Design the lever that lowers a wire bonder's ultrasonic horn, swinging 5.7° on a 6 mm shaft and two 13 x 5 mm ball bearings, preloaded by an 18 N wave spring, between frame cheeks 37 mm left and 22 mm right of the centre plane. Forward/right/up from the pivot, in mm, it carries the horn's 16 mm barrel (40 to 56.5/0/16.5), whose 13 mm stack reaches back over the pivot, a 6 mm contact bush (10/10/52), two M8 x 0.75 solenoids (-6 and -22/-27/60), an M4 feed-lever pivot and spool spindle (114/-25 and -8/39), a 3.8 mm feed spring (2.5/-27/24), two cable clips' M3 screws (6/4/60 and 7/16/26), the wire clamp's 6 mm bush (166/-14/26), a 4 mm ball pushed by the force coil (-70/0/7), a dashpot's M3 peg (-55/-14/14) and an M5 counterweight rod (-38/0/39). The wedge, 158 mm forward, presses with 0.15 to 1.8 N and may not wander sideways; 300 a year, clean room air.

Hub, horn clamp, solenoid shelf and counterweight mount branch off in different directions, so I cast the lever in one piece in A356. Sand moulds suit 300 a year, and only seats, pads, holes, the clamp's slit and the stack's channel are machined.

The arm is an 8 mm web, 14 to 22 mm left of the centre plane. That leaves the plane itself free for horn, weights and coil.

The hub is 55 mm long and puts the bearings' middles 50 mm apart. Sideways play grows by 158/50, about three times, on its way to the wedge, so a short hub would be worse. The left bearing slides in a 13.01 mm seat under the wave spring; the rest of the bore is 12.99 mm. A liner 44 mm long, 12.96 mm outside and 10 mm inside, is bonded in there between the spring and the right bearing, as a shoulder for both.

The horn's barrel sits in a 16 mm bore with a 1 mm slit, closed by two M3 screws. A 14 mm channel over the hub clears the stack.

The thick tail plate also works as ballast. Its 67 g or so, 80 mm behind the pivot, take 67 x 80/158 = 34 g off the wedge.

CAD program (build123d, mm):

```python
"""Bond lever."""

import math
from build123d import *

X, Y, Z = Vector(1, 0, 0), Vector(0, 1, 0), Vector(0, 0, 1)
ADD = Mode.ADD
CUT = Mode.SUBTRACT
SIDES = (-1, 1)
HERE = [Location()]


def seat(at, out=Z, across=None):
    """A place whose z axis points out of the work, as a screw's head does."""
    return Location(Plane(origin=at, z_dir=out, x_dir=across))


def raised(seats, by):
    return [s * Pos(0, 0, by) for s in seats]


def within(frames, seats):
    return [f * s for f in frames for s in seats]


PITCH = {1.6: 0.35, 2: 0.4, 2.5: 0.45, 3: 0.5, 4: 0.7, 5: 0.8, 6: 1, 8: 1.25}
CLEAR = {2: 2.4, 3: 3.4, 4: 4.5, 5: 5.5, 6: 6.6, 8: 9}
DRAFT = 1
STOCK = 2.5
WEB = (22, 28)
CHEEK_Y = -37
BEARING_D = 13
BEARING_W = 5
SPACER = 2
BEARING_SEAT = BEARING_D - 0.01  # N7, with retaining compound: a tighter seat would take up the thin rings' play
SLIDING_SEAT = BEARING_D + 0.01
PRELOAD_L = 1
P_CLIP_HOLE = Pos(0, 8)
HORN_Z = 16.5
HUB_Y, ARM_Y, LEVER_PARTING = (CHEEK_Y + SPACER, WEB[0] - SPACER), (-22, -14), -18
BARREL_X = 39
BARREL_D = 16
HORN = seat((BARREL_X, 0, HORN_Z), X, Z)
STACK_WAY = ([seat((13, 0, HORN_Z), X)], 14, 20)
HORN_PINCH = [seat((x, 13, 30)) for x in (44, 52)]
CONTACT = seat((10, 10, 52), X)
SHELF_Z = (54, 60)
WEIGHT_ROD = seat((-38, 0, 39), -X)
LEVER_TAIL, LEVER_TAIL_Y = ((-106, -54), (8, 58)), -25
LEAD_CLIP = Pos(6, -4, SHELF_Z[1])
COAX_CLIP = seat((7, 16, 34), Y, X)
FORCE_BALL = Pos(-70, 0, 7)
PEG = seat((-55, ARM_Y[1], 14), -Y)
PEG_THREAD = ARM_Y[1] - ARM_Y[0]
FEED_X = 114
FEED_Z = 39
FEED_Y = -25
FEED_PIVOT, REEL = seat((FEED_X, FEED_Y, FEED_Z), -Y, X), seat((FEED_X, -8, FEED_Z), Y)
SOLENOIDS = [Pos(x, FEED_Y - 2, SHELF_Z[1]) for x in (-22, -6)]
FEED_SPRING = Pos(2.5, FEED_Y - 2, 24)
CLAMP_X = 166
CLAMP_Z = 26


def block(xs, ys, zs, mode=ADD, at=HERE):
    with Locations(*within(at, [Pos(sum(xs) / 2, sum(ys) / 2, sum(zs) / 2)])):
        Box(*(abs(b - a) for a, b in (xs, ys, zs)), mode=mode)


def rounds(seats, d, z0, z1, mode=ADD):
    with Locations(*raised(seats, (z0 + z1) / 2)):
        Cylinder(d / 2, abs(z1 - z0), mode=mode)


def cones(seats, d0, d1, z0, z1, mode=ADD):
    with Locations(*raised(seats, (z0 + z1) / 2)):
        Cone(d0 / 2, d1 / 2, z1 - z0, mode=mode)


def bores(seats, d, z0, z1):
    rounds(seats, d, z0, z1, CUT)


def taps(seats, d, depth):
    """Blind tapped holes, drilled three pitches past the thread."""
    bores(seats, d, -depth, 0.5)
    bores(seats, round(d - PITCH[d], 1), -depth - 3 * PITCH[d], -depth)


def outline(*corners):
    """A closed sketch through (u, v) or (u, v, corner radius)."""
    with BuildSketch(mode=Mode.PRIVATE) as sketch:
        Polygon(*[c[:2] for c in corners], align=None)
        for c in corners:
            if len(c) > 2 and c[2] > 0:
                fillet(sketch.vertices().sort_by_distance((*c[:2], 0))[0], c[2])
    return sketch.sketch


def oblong(us, vs, r=0):
    return outline((us[0], vs[0], r), (us[1], vs[0], r), (us[1], vs[1], r), (us[0], vs[1], r))


def prism(sketch, plane, a, b, taper=0):
    """The sketch on the plane, drawn from height a to b, narrowing toward b."""
    face = sketch.face() if sketch.face().normal_at().Z > 0 else -sketch.face()
    solid = Solid.extrude_taper(face, Z * abs(b - a), taper) if taper else Solid.extrude(face, Z * abs(b - a))
    return plane.offset(a) * (solid if solid.center().Z * (b - a) > 0 else solid.mirror(Plane.XY))


def side(sketch, y0, y1, mode=ADD, taper=0):
    add(prism(sketch, Plane.XZ, -y0, -y1, taper), mode=mode)


def seats_for(seats, d, depth):
    """Bored seats with a lead-in."""
    bores(seats, d, -depth, 0)
    cones(seats, d, d + 0.6, -0.3, 0, CUT)


def drafted(sketch, parting, *ends):
    """A cast shape along y, which narrows both ways from its parting."""
    for y in ends:
        side(sketch, parting, y, taper=DRAFT)


def boss(x, z, d, root, top):
    cones([seat((x, root, z), Y * (top - root))], d, d - 2 * abs(top - root) * math.tan(math.radians(DRAFT)), 0, abs(top - root))


def drilled(blind, *plain):
    """The holes of a casting, from tables of seats, diameter and depth."""
    for seats, d, depth in blind:
        taps(seats, d, depth)
    for seats, d, depth in sum(plain, ()):
        bores(seats, d, -depth, 0)


LEVER_BOSSES = ((0, 0, 21, HUB_Y), (FEED_X, FEED_Z, 12, (FEED_Y, REEL.position.Y)), (CLAMP_X, CLAMP_Z, 10.5, ARM_Y))
LEVER_ROOTS = (((-2, 21), (7, 54)), ((40, 19), (12, 20), (2, 23), (-30, 24), (-70, 16), (FEED_X, 33)))
HUB_SEATS, HORN_SLIT, POST_LAND = [seat((0, y, 0), Y * s) for y, s in zip(HUB_Y, SIDES)], 1, 6
LEVER_THREADS = ((raised(HORN_PINCH, HORN_Z - 30), 3, 13), ([WEIGHT_ROD], 5, 9), ([FEED_PIVOT], 4, 18), (raised([PEG], PEG_THREAD), 3, PEG_THREAD + 1))
HUB_BORES = ((SLIDING_SEAT, BEARING_W + PRELOAD_L), (BEARING_SEAT, HUB_Y[1] - HUB_Y[0]))  # a wave spring behind the left outer ring preloads both bearings
LEVER_CLIP_SEATS = within([LEAD_CLIP, COAX_CLIP], [P_CLIP_HOLE])
LEVER_TAPS = ((LEVER_CLIP_SEATS, 3, 6),)
LEVER_FITS = ((raised([HORN], 18), BARREL_D, 21), ([CONTACT, seat((CLAMP_X, ARM_Y[1], CLAMP_Z), Y)], 6, 10))


def lever_casting(pads):
    (back, neck), (low, high) = LEVER_TAIL
    arm = outline((back, low, 2), (-20, 8, 10), (-8, 0, 2), (8, 0, 2), (16, 8, 5), (55, 8, 2), (66, 25, 8), (150, 27, 5), (160, 25, 2), (160, 20, 3), (172, 20, 4), (172, 32, 6), (152, 37, 20), (60, 35, 20), (10, 36, 20),
                  (-38, 30, 2), (-46, 20, 3), (neck, 20, 3), (neck, high, 3), (back, high, 3))
    with BuildPart(mode=Mode.PRIVATE) as casting:
        drafted(arm, LEVER_PARTING, *ARM_Y)
        for x, z, d, (left, right) in LEVER_BOSSES:
            for y in (left - pads, right + pads):
                boss(x, z, d, LEVER_PARTING, y)
        drafted(oblong((39.5, 56.5), (4.5, 32.5), 2), LEVER_PARTING, ARM_Y[0], 18)
        for lug, *ends in ((oblong((2, 12), (0, SHELF_Z[1] + STOCK), 2), ARM_Y[0], 16), (oblong((-30, 12), (SHELF_Z[0], SHELF_Z[1] + STOCK), 2), HUB_Y[0], ARM_Y[1]), (oblong((-2, 7), (0, 31), 2), -32),
                           (oblong((-40, -30), (16, 46), 2), ARM_Y[0], 7), (oblong((-78, -62), (4.5, 16), 2), ARM_Y[0], 8)):
            drafted(lug, LEVER_PARTING, *ends)
        side(oblong((back + 3, neck - 3), (low + 12, high - 3), 4), ARM_Y[0], LEVER_TAIL_Y, taper=30)
        fillet(casting.edges(Select.LAST).group_by(Axis.Y)[-1], 2.2)
        for y, roots in zip(ARM_Y, LEVER_ROOTS):
            for x, z in roots:
                fillet(casting.edges().sort_by_distance((x, y, z))[0], 2)
    return casting.part


with BuildPart() as lever:
    add(lever_casting(0))
    split(bisect_by=Plane.XY.offset(SHELF_Z[1]), keep=Keep.BOTTOM)
    block((-12, 12), (-30, 15), (-5, 0), CUT, [FORCE_BALL])
    for hub, sizes in zip(HUB_SEATS, HUB_BORES):
        seats_for([hub], *sizes)
    for land, s in zip((WEIGHT_ROD, CONTACT), SIDES):
        block((0, 4 * s), (-50, 20), (-POST_LAND, 10), CUT, [Pos(land.position)])
    drilled(LEVER_TAPS, LEVER_THREADS, LEVER_FITS, (STACK_WAY,))
    bores(HORN_PINCH, CLEAR[3], HORN_Z - 30, 0)
    bores(HORN_PINCH, 6.5, 0, 3)
    bores([FEED_SPRING], 4.2, 0, SHELF_Z[1])
    bores([FORCE_BALL], 4.1, 0, 2)
    bores(SOLENOIDS, 8, -7, 0)
    block((BARREL_X, 57), (0, 19), (HORN_Z - HORN_SLIT / 2, HORN_Z + HORN_SLIT / 2), CUT)

result = lever.part
```
